Scale card of a compass. It turns in thin silicone oil on a pivot and is read through a small lens. Datum: card axis, underside z = 0; mm.

- Hub: a 3.2 mm shank passes through the card, and a flange 4.8 across bears on the top face at z 1.0. The far end is staked.
- Magnet: a strip 6 wide and 0.5 thick lies against the underside, staked with the card. It has 1.3 mm holes at +15 and -13 along the north line, and must stay in line with north and go on one way round only.
- The card tilts 8° about a point at z 2.9, inside a wall of R21.9 at that height.
- Degrees in steps of 5° or finer, a second scale in mils, and a clear north mark, all lasting.
- As little weight on the pivot as possible.
- 200,000 a year.

Weight on the pivot decides the material. Polystyrene is only slightly denser than the oil: a disc 42.6 mm across and 1 mm thick, about 1.4 cm³, weighs 1.5 g dry but only 0.2 g in oil.

It is injection moulded, and the marks are formed by the cavity, so they can't wear off. All are 0.2 mm deep. The outer scale has a tick every 2° and a longer one every 10°. The inner scale has a tick every 100 mils and a longer one every 400. At R20.8 the 2° ticks are 0.73 mm apart and 0.3 mm wide, which the lens separates easily. A 7.5 mm arrow marks north.

Two pegs of 1.2 mm on the underside enter the magnet's holes. At 15 and 13 mm from the axis they fit one way round only, and they end flush with the magnet. The card's edge clears the wall by 0.37 mm at full tilt.

The model, in FreeCAD:

```python
"""Dial. Degrees in twos outside, mils in hundreds inside, and the north arrow on +x."""

import FreeCAD as App
import Part
from FreeCAD import Vector

DIAL_D = 42.6
DIAL_T = 1
CARD_HOLE = 3.3
TICK_W, TICK_DEPTH, DEGREE_R, MIL_R = 0.3, 0.2, 20.8, 18
TICKS = [(DEGREE_R, 180, 1.3), (DEGREE_R, 36, 2.2), (MIL_R, 64, 1), (MIL_R, 16, 1.8)]  # radius, count, length
ARROW_TIP, ARROW_L, ARROW_W = 15.5, 7.5, 5.5
PEGS = [(15, 0), (-13, 0)]
PEG_D = 1.2
MAGNET_T = 0.5

neck, tail = ARROW_TIP - 0.55 * ARROW_L, ARROW_TIP - ARROW_L
arrow = [(neck, ARROW_W / 2), (neck, ARROW_W / 4), (tail, ARROW_W / 4)]
floor = DIAL_T - TICK_DEPTH

dial = Part.makeCylinder(DIAL_D / 2, DIAL_T).cut(Part.makeCylinder(CARD_HOLE / 2, DIAL_T))
dial = dial.multiFuse([Part.makeCylinder(PEG_D / 2, MAGNET_T, Vector(x, y, -MAGNET_T)) for x, y in PEGS])

for r, count, length in TICKS:
    tick = Part.makeBox(length, TICK_W, TICK_DEPTH, Vector(r - length, -TICK_W / 2, floor))
    dial = dial.cut([tick.rotated(Vector(0, 0, 0), Vector(0, 0, 1), i * 360 / count) for i in range(count)])

outline = [(ARROW_TIP, 0), *arrow, *[(x, -y) for x, y in reversed(arrow)], (ARROW_TIP, 0)]
arrow_face = Part.Face(Part.makePolygon([Vector(x, y, floor) for x, y in outline]))
dial = dial.cut(arrow_face.extrude(Vector(0, 0, TICK_DEPTH)))

result = dial.removeSplitter()
Part.show(result)
```
